The stern of a swimming capsule holds an oil-filled magnetic tail drive. Design its body. Stations are millimetres behind the nose tip; heights are from the axis.

- Hull: bore 10.6 with a flat 5.0 up, from 32.9 to 34.1; an 11 × 1 O-ring behind it, squeezed to 0.75. Outer line from 13.6 across there to 10.6 at 36.4.
- Coil: bore 8.2, outside 9.8, stations 28.1 to 31.9.
- Rotor: pivots upright at 33 on two 0.6 pins, heads 1.0 across seated 4.2 from the axis. Its post is 1.9 × 5.5. It sweeps 5.2 ahead of the pivot and 3.2 from the axis.
- Soft seal: rim 8.4 across, front face at 34.1. Behind it enters a 9.0 cap spigot with a flat 4.2 up.
- Two 1.0 contact probes, 1.2 each side, 2 down, rear ends at 27.
- Filling plug: shank 1.1, head 2.1, at the front.
- Pins carry 2.3 N each; no leaks; 20 a year.

Cup, coil former, bearing housing and stern collar become one printed piece, because every joint between them would be another leak path for the oil.

The cup's bore is 6.9 mm and its wall 0.6 mm, so it just enters the coil with 0.05 mm all round. Its floor is a dome of 5.6 mm radius about the pivot, which clears the swinging rotor by 0.4 mm with little oil. The 1.2 mm port sits at the top of the dome, where the last air gathers when the cup stands on its mouth.

Two bosses stop the coil and take the pins. Pads inside leave 0.15 mm at each end of the post. The pin holes are finished in one jig so that they line up. The heads sit in 1.2 mm notches, which leave only 0.5 mm of the 1.2 mm bonded lap beside them. That is the weak spot for sealing.

The seal's rim lies in a seat 0.5 mm deep, with room behind to bulge.

CAD program (CadQuery, mm):

```python
"""Bobbin. A cup in one piece with the stern's collar. It is full of edible MCT oil, 0.2 ml, which takes the stomach's pressure without yielding, so the boot
keeps its shape; from 20 to 37 C no more than 0.2 kPa stands across it. The oil also wets the bearings, and leaves no room for water."""

import cadquery as cq

HIP_R, HIP_TO = 7.75, 28.5
STERN_CURVE = [(HIP_TO, HIP_R), (31.5, 7.6), (34.1, 6.8), (36.4, 5.3), (38, 3.1)]
STERN_SLOPE = -2.5
BARREL_END_X, CAP_X, HULL_LENGTH = (x for x, _ in STERN_CURVE[2:])
CORD, GLAND = 1, 0.75
WHITE_RING_BORE, RED_RING_BORE = 14, 11
COLLAR_X = BARREL_END_X + GLAND
AXIS_Z = WHITE_RING_BORE / 2 + CORD
WALL = 0.6
LEAD_IN = 0.2
GLUE, PLAY = 0.1, 0.05  # radial gap of a printed seat; oversize of a drilled hole
STERN_LAP = 1.5
STERN_BORE_R, STERN_KEY_Z = 5.3, 5
CAP_SEAT_R, CAP_KEY_Z = 4.6, 4.3  # the bobbin's mouth and the key flat that clocks the cap
PROBE_X = 27
PROBE_D = 1
PROBE_BOSS = 1.4
PROBE_Y = 1.2
PROBE_Z = -2
PROBES = [(-PROBE_Y, PROBE_Z), (PROBE_Y, PROBE_Z)]
PIVOT_X = 33
COIL_D = 9.8
COIL_LENGTH = 3.8
MAGNET_ARM = 3
COIL_X = PIVOT_X - MAGNET_ARM - COIL_LENGTH / 2
CUP_BORE_R, DOME_R, PIN_BOSS, HUB_FLAT_Z = 3.45, 5.6, 3, 4.2  # the cup's floor is a dome about the pivot
PORT_X, PORT_D, FILL_HEAD_D = PIVOT_X - DOME_R - WALL, 1.2, 2.1  # the oil's way in, at the top of the dome
PIN_D = 0.6
PIN_HEAD_D = 1
POST_D, POST_HEIGHT, END_PLAY = 1.9, 5.5, 0.15  # the play is at each end of the post
BOOT_WALL = 0.5
BOOT_X = BARREL_END_X
BOOT_RIM_R = 4.2


def across(x):
    """The plane across the capsule at a station."""
    return cq.Workplane("YZ", origin=(x, 0, 0))


def disc(x, radius, length):
    return across(x).circle(radius).extrude(length)


def keyed(x, radius, flat, length):
    """A disc across the capsule with a key flat on top."""
    below = across(x).center(0, flat - 1.5 * radius).rect(3 * radius, 3 * radius).extrude(length)
    return disc(x, radius, length).intersect(below)


def domed(dome_r, radius, end):
    """A cylinder that ends at a station, and is closed ahead by a dome about the pivot."""
    start = PIVOT_X - dome_r - WALL
    dome = cq.Workplane("XY", origin=(PIVOT_X, 0, 0)).sphere(dome_r)
    return disc(start, radius, end - start).intersect(dome)


stern = (
    cq.Workplane("XY")
    .moveTo(HIP_TO, 0)
    .lineTo(HIP_TO, HIP_R)
    .spline(STERN_CURVE[1:], tangents=[(1, 0), (1, STERN_SLOPE)], includeCurrent=True)
    .lineTo(HULL_LENGTH, 0)
    .close()
    .revolve(360, (0, 0, 0), (1, 0, 0))
)
collar = stern.intersect(across(COLLAR_X).rect(3 * AXIS_Z, 3 * AXIS_Z).extrude(CAP_X - COLLAR_X))
spigot_x, hub_x, thrust_x, thrust_z = BARREL_END_X - STERN_LAP, COIL_X + COIL_LENGTH, PIVOT_X - POST_D / 2, POST_HEIGHT / 2 + END_PLAY
thrust_pads = (
    cq.Workplane("XZ")
    .polyline([(thrust_x, thrust_z), (BOOT_X - LEAD_IN, thrust_z), (BOOT_X, thrust_z + LEAD_IN), (BOOT_X, CUP_BORE_R + LEAD_IN),
               (thrust_x, CUP_BORE_R + LEAD_IN)])
    .close()
    .extrude(POST_D / 2, both=True)
    .mirror("XY", union=True)
)
spigot = keyed(spigot_x, STERN_BORE_R - GLUE, STERN_KEY_Z - GLUE, STERN_LAP).faces("<X").edges().chamfer(LEAD_IN)
# two bosses take the pivot pins and stop the coil
pin_bosses = disc(hub_x, STERN_KEY_Z - LEAD_IN, BARREL_END_X - hub_x).intersect(
    across(hub_x).rect(PIN_BOSS, 2 * STERN_KEY_Z).extrude(BARREL_END_X - hub_x)
)

bobbin = (
    collar
    .union(disc(BARREL_END_X, RED_RING_BORE / 2, GLAND))  # land for O-ring 11 x 1
    .union(spigot)
    .cut(disc(spigot_x, STERN_BORE_R - GLUE - WALL, STERN_LAP - WALL))  # cored out, for lift at the stern
    .union(pin_bosses)
    .union(domed(DOME_R + WALL, CUP_BORE_R + WALL, BOOT_X))
    .union(disc(PORT_X, FILL_HEAD_D / 2, WALL))
    .union(across(PROBE_X - PROBE_BOSS).pushPoints(PROBES).circle(PROBE_D / 2 + WALL).extrude(COIL_X - PROBE_X + PROBE_BOSS))
    .cut(across(PROBE_X).pushPoints(PROBES).circle((PROBE_D + PLAY) / 2).extrude(-PROBE_BOSS))
    .cut(domed(DOME_R, CUP_BORE_R, BOOT_X))
    .union(thrust_pads)
    .cut(disc(BOOT_X, BOOT_RIM_R + GLUE / 2, BOOT_WALL))  # the rim's seat; behind it the rim has room to bulge
    .cut(keyed(BOOT_X + BOOT_WALL, CAP_SEAT_R, CAP_KEY_Z, CAP_X - BOOT_X))
)
mouth = bobbin.faces(">X").val().innerWires()[0]
bobbin = bobbin.newObject(mouth.Edges()).chamfer(LEAD_IN / 2)
bobbin = bobbin.cut(disc(PORT_X, PORT_D / 2, 2 * WALL))
for side in (-1, 1):  # the pivot pins' heads are potted in these notches
    notch_d = PIN_HEAD_D + 2 * GLUE
    bobbin = bobbin.cut(
        cq.Workplane("XY", origin=(spigot_x, 0, side * HUB_FLAT_Z))
        .slot2D(2 * (PIVOT_X - spigot_x) + notch_d, notch_d)
        .extrude(side * AXIS_Z)
    )
bobbin = bobbin.cut(cq.Workplane("XY", origin=(PIVOT_X, 0, 0)).circle((PIN_D + PLAY) / 2).extrude(COIL_D / 2, both=True))

result = bobbin
```
